A push-type wire connector has to stay put on the perforated deck of a toy car. This part fixes it, and a child puts it there without tools or wet glue.

Datum: the middle of the connector's underside, x along its wire openings.
- The underside is two flat strips, 20 mm long in x and 6.5 mm wide, centred at y ±5. A 6 mm long bridge joins them.
- Wires come up through the deck at x -10.5, so nothing may reach that far.
- The deck is flat ABS with 1.8 mm holes all over it.
- A thumb presses on either strip with about 5 N, up to 9 mm from the middle in x.
- Windowsill heat, up to 60 °C.
- 200,000 a year.

Double-sided foam tape does the whole job: the child peels it, sticks it down and sets the connector on top.

The pad is 16 mm across, so it reaches under nearly the full width of both strips, and 10 mm along them, which keeps it about 5 mm away from the wires. It is 1.5 mm thick, with 0.5 mm corner radii.

Its weak side is the thumb. Five newtons at 9 mm make 45 N mm. Over a section of 16 x 10² / 6 = 267 mm³ that is 0.17 MPa. Pressing 5 mm off centre in y adds 25 / 427 = 0.06 and the push itself takes off 0.03, so the far corner is pulled with about 0.20 MPa. The holes in the deck and the gap between the strips take away some of the bond and raise this, so it has to be tried warm. A steel rule cuts one pad a stroke from tape on its liner.

CAD program (CadQuery, mm):

```python
"""Connector pad; its origin is the middle of its underside, on the deck, 1.5 mm below the connector's underside."""

import cadquery as cq

PAD_W, PAD_L, PAD_T, PAD_CORNER_R = 10, 16, 1.5, 0.5  # adhesive foam under the connector

pad = (
    cq.Workplane("XY")
    .rect(PAD_W, PAD_L)
    .extrude(PAD_T)
    .edges("|Z")
    .fillet(PAD_CORNER_R)
)

result = pad
```
